Between a servo motor's frame and its rear cover sits a housing for the holding brake and the rear bearing. Heights run forward from the cover's joint face, on the shaft axis.

- Frame: face at 27 mm, bore 50 mm, M2.5 threads at (24.4, −14.4) mm and each quarter turn; screws come from behind. Inside it the stator's terminal pins reach back to 32.7 mm, up to 23 mm from the axis.
- Cover: bore 50 mm at 0; M2.5 screws from behind at (24, 14.4) mm and each quarter turn.
- Brake: 45 mm across, back at 4 mm, front at 30 mm. Three M3 threads on a 40 mm circle at 0, 120 and 240°, and a 2 mm dowel at 60°. Torque 1.0 N m.
- Bearing 22 x 7 mm, from −3.5 to 3.5 mm, put in from behind and free to slide. Behind it: wave washer 1 mm, shim 0.5 mm. Load 60 N across, 30 N along.
- Encoder: seat at −4.5 mm, 27 mm bore to −7.7 mm, two M2.5 screws on a 39 mm circle at ±90°.
- Outside within a 54 mm square, with 7 mm screw heads passing at (±21.2, ±21.2) mm.
- IP65, with an O-ring 48 x 1 mm at each joint; 12,000 a year.

Bearing, brake and encoder all need the same axis. One die casting in A380 carries all three, with their seats turned from two sides.

A 4 mm floor divides brake from encoder. The brake sits in a 45.1 mm recess, 2 mm deep, and its M3 screws pass the floor from behind. The bearing bore runs straight through at 22.01 mm, because the bearing must enter from behind and slide. A groove for a 22 mm circlip, from −6 to −4.9 mm, holds washer and shim.

The bearing boss does a second job: its outside, turned to 26.94 mm, centres the encoder and ends at −7.2 mm. Two pads joined to the spigot carry the encoder's screws.

Both ends have 49.96 mm spigots with O-ring glands. The front mouth opens to 48.2 mm to lead the brake in. The outside is a cross with hollow corners for the passing screws. Its rear end has notches for the frame screws' heads.

The model, in CadQuery:

```python
"""Brake housing. Origin in the rear joint face."""

from math import copysign, cos, radians, sin, tan
import cadquery as cq

frame_w = 54
cover_h = 33
housing_h = 27
lobe_side, recess_r = 17.4, 3.8  # the corners are hollowed for the mounting screws
lobe_facet, lobe_r = 2.2, 1  # a facet runs down each edge
tie_x, tie_y = 24.4, 14.4  # M2.5 screws in the lobes
cover_tie_x = 24
tie_d, tie_hole, tie_thread = 2.5, 2.8, 7
notch_w, notch_h = 5.4, 3.3
seam = 0.3
skin_draft = 0.7
pocket_draft = 3
cast_fillet = 0.8
spigot_d = 49.96
spigot_id = 46
spigot_h = 4.5
gland_d, gland_w, gland_at = 48.4, 1.3, 1.6
lead_in = 0.4
dowel_d = 2
floor_t, brake_pilot_h = 4, 2
yoke_d = 45
yoke_play = 0.1
brake_pcd = 40
brake_screw_hole = 3.4
spot_d = 5.8
spot_depth = 0.2
brake_dowel_angle = 60
funnel_d, funnel_h = 48.2, 1.9  # the housing's mouth leads the brake in and stands clear of the terminal pins
z_yoke = cover_h + floor_t
rear_od = 22
rear_w = 7
rear_seat_d = 22.01
wave_gap = 1
rear_shim_t = 0.5
rear_clip_d, rear_clip_t, rear_clip_groove = 23, 1, 1.1  # DIN 472 22 x 1
rear_boss_d, rear_boss_h = 26.94, 7.2
z_rear = z_yoke - 0.5 - rear_w
z_rear_clip = z_rear - wave_gap - rear_shim_t - rear_clip_t
carrier_pcd, carrier_screw, carrier_thread, carrier_pad_d = 39, 2.5, 5, 6.4
PITCH = {2: 0.4, 2.5: 0.45, 3: 0.5, 4: 0.7}


def polar(r, angle):
    return r * cos(radians(angle)), r * sin(radians(angle))


def circle_of(r, count, start=0):
    return [polar(r, start + 360 * k / count) for k in range(count)]


def pinwheel(x, y):
    return [(x, y), (-y, x), (-x, -y), (y, -x)]


def lean(height, draft):
    return height * tan(radians(draft))


frame_ties, cover_ties = pinwheel(tie_x, -tie_y), pinwheel(cover_tie_x, tie_y)
brake_screws = circle_of(brake_pcd / 2, 3)
brake_dowel = polar(brake_pcd / 2, brake_dowel_angle)
carrier_screws = circle_of(carrier_pcd / 2, 2, 90)


def turned(points):
    """A turned solid, from the (radius, height) corners of half its section."""
    return cq.Workplane("XZ").polyline(points).close().revolve(360, (0, 0, 0), (0, 1, 0))


def ring(inner_d, outer_d, z0, z1):
    return turned([(inner_d / 2, z0), (outer_d / 2, z0), (outer_d / 2, z1), (inner_d / 2, z1)])


def drill_depth(d, thread):
    return thread + 4 * PITCH[d]


def drilled(points, z, d, depth):
    """Cylinders from height z, upwards if depth is positive."""
    return cq.Workplane("XY", origin=(0, 0, z)).pushPoints(points).circle(d / 2).extrude(depth)


def tapped(points, z, d, thread):
    """Blind tapped holes up from height z."""
    return drilled(points, z, d, thread).union(drilled(points, z, d - PITCH[d], drill_depth(d, thread)))


def body_outline(grow=0):
    """The section of frame, housing and cover."""
    across, arm, clear = frame_w / 2 + grow, lobe_side + grow, lobe_side + recess_r
    facet = lobe_facet + 2 * lean(grow, 22.5) * cos(radians(45))
    lobe = [(across - facet, -arm), (across, facet - arm), (across, arm - facet), (across - facet, arm), (arm, arm)]
    points = [point for turn in zip(*[pinwheel(*corner) for corner in lobe]) for point in turn]
    return (
        cq.Sketch()
        .polygon([*points, points[0]])
        .vertices()
        .filter(lambda v: max(abs(v.Center().x), abs(v.Center().y)) > clear)
        .fillet(lobe_r + grow)
        .reset()
        .vertices()
        .filter(lambda v: max(abs(v.Center().x), abs(v.Center().y)) < clear)
        .fillet(recess_r - grow)
        .reset()
    )


def lobe_notches(ties):
    """Room for a screw head at the rear end of four lobes."""
    size, r, past = 12, notch_w / 2, 1
    away = size / 2 - r - lean(past + notch_h, pocket_draft)
    return (
        cq.Workplane("XY", origin=(0, 0, -past))
        .pushPoints([(x + copysign(away, x), y + copysign(away, y)) for x, y in ties])
        .placeSketch(cq.Sketch().rect(size, size).vertices().fillet(r).reset())
        .extrude(past + notch_h, taper=pocket_draft)
    )


def spigot(z, way):
    """Outside of a spigot with its O-ring gland, from the joint face at z to its end."""
    r, root = spigot_d / 2, gland_d / 2
    steps = [(r, 0), (r, gland_at), (root, gland_at), (root, gland_at + gland_w), (r, gland_at + gland_w),
             (r, spigot_h - lead_in), (r - lead_in, spigot_h)]
    return [(radius, z + way * h) for radius, h in steps]


def housing_back():
    """The cast hollow behind the brake housing, round the bearing boss."""
    boss = rear_boss_d / 2 + lead_in
    return [(spigot_id / 2, -spigot_h), (spigot_id / 2 - lean(spigot_h, pocket_draft), 0),
            (boss + lean(spigot_h, pocket_draft), 0), (boss, -spigot_h)]


def carrier_pads():
    """Two pads for the encoder carrier, tied to the spigot."""
    r, y = carrier_pad_d / 2 + lean(spigot_h, pocket_draft), carrier_pcd / 2
    return (
        cq.Workplane("XY")
        .moveTo(r, y + r + 1)
        .lineTo(-r, y + r + 1)
        .lineTo(-r, y)
        .threePointArc((0, y - r), (r, y))
        .close()
        .extrude(spigot_h, taper=pocket_draft)
        .mirror("XY")
        .mirror("XZ", union=True)
    )


housing_bore = [
    (funnel_d / 2, housing_h + spigot_h), (spigot_id / 2, housing_h + spigot_h - funnel_h), (spigot_id / 2, floor_t + brake_pilot_h + 1),
    ((yoke_d + yoke_play) / 2, floor_t + brake_pilot_h), ((yoke_d + yoke_play) / 2, floor_t), (rear_seat_d / 2 + seam, floor_t),
    (rear_seat_d / 2, floor_t - seam), (rear_seat_d / 2, lead_in - rear_boss_h), (rear_seat_d / 2 + lead_in, -rear_boss_h)]
rear_clip_edges = (z_rear_clip - cover_h, z_rear_clip - cover_h + rear_clip_groove)

pilot = rear_boss_d / 2
body = (
    cq.Workplane("XY")
    .placeSketch(body_outline(-lean(housing_h, skin_draft)), body_outline().moved(cq.Location((0, 0, housing_h))))
    .loft(ruled=True)
)
front = turned([(0, housing_h), *spigot(housing_h, 1), (0, housing_h + spigot_h)])
rear = (
    turned([(0, floor_t), (spigot_d / 2, floor_t), *spigot(0, -1)[1:], *housing_back(), (pilot, -spigot_h), (pilot, seam - rear_boss_h),
            (pilot - seam, -rear_boss_h), (0, -rear_boss_h)])
    .edges()
    .filter(lambda e: e.geomType() == "CIRCLE" and abs(e.Center().z) < 0.01)
    .fillet(cast_fillet)
)
housing = (
    body.cut(lobe_notches(frame_ties))
    .union(front)
    .union(rear)
    .union(carrier_pads())
    .cut(turned([(0, housing_h + spigot_h), *housing_bore, (0, -rear_boss_h)]))
    .cut(ring(rear_od - 1, rear_clip_d, *rear_clip_edges))
    .cut(drilled([brake_dowel], floor_t, dowel_d, -floor_t))
    .cut(drilled(frame_ties, housing_h, tie_hole, -housing_h))
    .cut(drilled(brake_screws, floor_t, brake_screw_hole, -floor_t))
    .cut(drilled(brake_screws, spot_depth, spot_d, -spigot_h))
    .cut(tapped(cover_ties, 0, tie_d, tie_thread))
    .cut(tapped(carrier_screws, -spigot_h, carrier_screw, carrier_thread))
)

result = housing
```
